Twelve coils in a servo motor must be kept off the iron they are wound on, and held in shape at both ends. The bonded stack is 30 mm long with a 32 mm bore; its twelve teeth are 4.5 mm wide, and the slots between them reach out to 26.2 mm radius and open inward through 2.2 mm mouths. Each coil has 37 turns of 0.53 mm wire, lies between 18 and 25 mm radius, and is fed from a 200 V inverter. Beyond the stack's faces the neighbours leave a bore of 53.5 mm, 8 mm deep in front, and one of at least 53.4 mm, 10 mm deep behind. The winding may reach 140 °C and is varnished after it is wound. Plan for 10,000 motors a year.

Loose liners would leave joints between wire and iron at the slot ends, where the wire bends. This insulator is moulded straight onto the stack, so it has no such joint and can't shift. PPS with 40% glass stands 140 °C and flows into thin walls.

The slot lining is 0.85 mm at the stack's faces and grows to 0.98 mm in the middle. That is the 0.5 degree draft of the slot cores, which enter from both ends.

Over each tooth's end lies a saddle 1.6 mm high with R0.5 edges, which keeps the wire off sharp corners. It is 6.18 mm wide, flush with the lining below it. A saddle of 6.0 mm would leave a square-edged ledge of 0.09 mm on each side, 1 mm above the stack, just where the wire turns. Inner tabs 3.6 mm high and an unbroken outer rim 5 mm high keep the end turns between them. The tabs are parted at the slots, so the needle can pass. The rim is 53.2 mm outside and clears the 53.5 mm bore by 0.15 mm all round.

The model, in FreeCAD:

```python
"""Stator insulator. Moulded onto the bonded stack, whose middle is z = 0. It lines each slot, and holds the end turns between a tab and a rim."""

import FreeCAD as App
import Part
from FreeCAD import Vector
from math import cos, radians, sin, tan

DRAFT = 1
FRAME = 60
SHEET_T = 0.5
SHEETS = 60
TEETH = 12
STATOR_BORE = 32
TOOTH_W = 4.5
TOOTH_NECK = 17.4
TIP_ANGLE = 45
SLOT_BOTTOM = 26.2
SLOT_OPENING = 2.2
SLOT_R = 0.5
LINING_T, LINING_DRAFT, LINING_R = 0.85, 0.5, 0.2  # of the slots, at the stack's ends
FLOOR_T, SADDLE_T = 1, 1.6  # over the stack's faces, and under the end turns
INSULATOR_BORE, INSULATOR_D, INSULATOR_H = 51.2, 53.2, 5
TAB_T, TAB_H = 1.2, 3.6
COIL_FROM = 18
STACK = SHEETS * SHEET_T
HALF = FRAME / 2
TOOTH_ANGLE = 360 / TEETH
HALF_STACK = STACK / 2
LINING_WAIST = LINING_T + HALF_STACK * tan(radians(LINING_DRAFT))  # in the middle of the stack
Z = Vector(0, 0, 1)


def polar(radius, angle):
    return radius * cos(radians(angle)), radius * sin(radians(angle))


def turned(point, angle):
    x, y = point
    c, s = polar(1, angle)
    return x * c - y * s, x * s + y * c


def rounded_outline(corners):
    """A closed wire through corners (x, y) or (x, y, radius)."""
    points = [Vector(corner[0], corner[1], 0) for corner in corners]
    bends = []
    for i, corner in enumerate(corners):
        point, radius = points[i], sum(corner[2:])
        if not radius:
            bends.append((point,))
            continue
        back = (points[i - 1] - point).normalize()
        ahead = (points[(i + 1) % len(points)] - point).normalize()
        half_angle = back.getAngle(ahead) / 2
        reach = radius / tan(half_angle)
        middle = point + (back + ahead).normalize() * (radius / sin(half_angle) - radius)
        bends.append((point + back * reach, middle, point + ahead * reach))
    edges = []
    for i, bend in enumerate(bends):
        if len(bend) == 3:
            edges.append(Part.Arc(*bend).toShape())
        edges.append(Part.LineSegment(bend[-1], bends[(i + 1) % len(bends)][0]).toShape())
    return Part.Wire(edges)


def half_section(points):
    """The half section (radius, z) of a round piece."""
    corners = [Vector(radius, 0, z) for radius, z in points]
    return Part.Face(Part.makePolygon(corners + corners[:1]))


def slot_corners(inset, opening, radius):
    """A slot from one tooth's tip round to the next, with its middle along +x."""
    lean = TOOTH_ANGLE / 2
    neck = turned((TOOTH_NECK + inset * tan(radians(TIP_ANGLE / 2)), TOOTH_W / 2 + inset), -lean)
    tip = neck[0] + (neck[1] + opening / 2) / tan(radians(lean + TIP_ANGLE))
    bottom = SLOT_BOTTOM - inset
    half = [(tip, -opening / 2), (*neck, radius), (bottom, neck[1] - (bottom - neck[0]) * tan(radians(lean)), radius)]
    return half + [(x, -y, *corner) for x, y, *corner in half[::-1]]


def slot_punch(inset=0, opening=SLOT_OPENING, radius=SLOT_R):
    mouth, side = STATOR_BORE / 2 - 1, opening / 2
    return rounded_outline([(mouth, -side), *slot_corners(inset, opening, radius), (mouth, side)])


def all_round(shape, start=0):
    return [shape.rotated(Vector(), Z, start + k * TOOTH_ANGLE) for k in range(TEETH)]


lean, side = tan(radians(DRAFT)), TOOTH_W / 2 + LINING_T
floor, saddle, tab_top, rim_top = (HALF_STACK + height for height in (FLOOR_T, SADDLE_T, TAB_H, INSULATOR_H))
tab, inner, outer = COIL_FROM - TAB_T, INSULATOR_BORE / 2, INSULATOR_D / 2

insulator = half_section([
    (tab, 0), (outer, 0), (outer, HALF_STACK), (outer - INSULATOR_H * lean, rim_top), (inner + (rim_top - floor) * lean, rim_top), (inner, floor),
    (COIL_FROM, floor), (COIL_FROM - (tab_top - floor) * lean, tab_top), (tab + TAB_H * lean, tab_top), (tab, HALF_STACK)]).revolve(Vector(), Z, 360)

# a saddle with round edges on each tooth; the winding's room trims it flush with the lining
saddle_from = COIL_FROM - TAB_T / 2
block = Part.makeBox(inner + 0.2 - saddle_from, 2 * side, SADDLE_T, Vector(saddle_from, -side, HALF_STACK))
block = block.makeFillet(SLOT_R, [e for e in block.Edges if e.BoundBox.ZMin > saddle - 0.01 and e.BoundBox.XLength > 1])
insulator = insulator.multiFuse(all_round(block)).removeSplitter()

# room for the winding
spread = rim_top * tan(radians(LINING_DRAFT))
room_bottom = slot_punch(LINING_WAIST, SLOT_OPENING, LINING_R)
room_top = slot_punch(LINING_WAIST - spread, SLOT_OPENING + 2 * spread, LINING_R + spread)
room = Part.makeLoft([room_bottom, room_top.translated(Vector(0, 0, rim_top))], True, True)
insulator = insulator.cut(all_round(room, TOOTH_ANGLE / 2))

# the stack, which leaves only the linings between its teeth
slot = Part.Face(slot_punch()).extrude(Vector(0, 0, HALF_STACK))
laminations = Part.makeCylinder(HALF, HALF_STACK).cut(all_round(slot, TOOTH_ANGLE / 2))
insulator = insulator.cut(laminations).removeSplitter()

result = insulator.fuse(insulator.mirror(Vector(), Z)).removeSplitter()
Part.show(result)
```
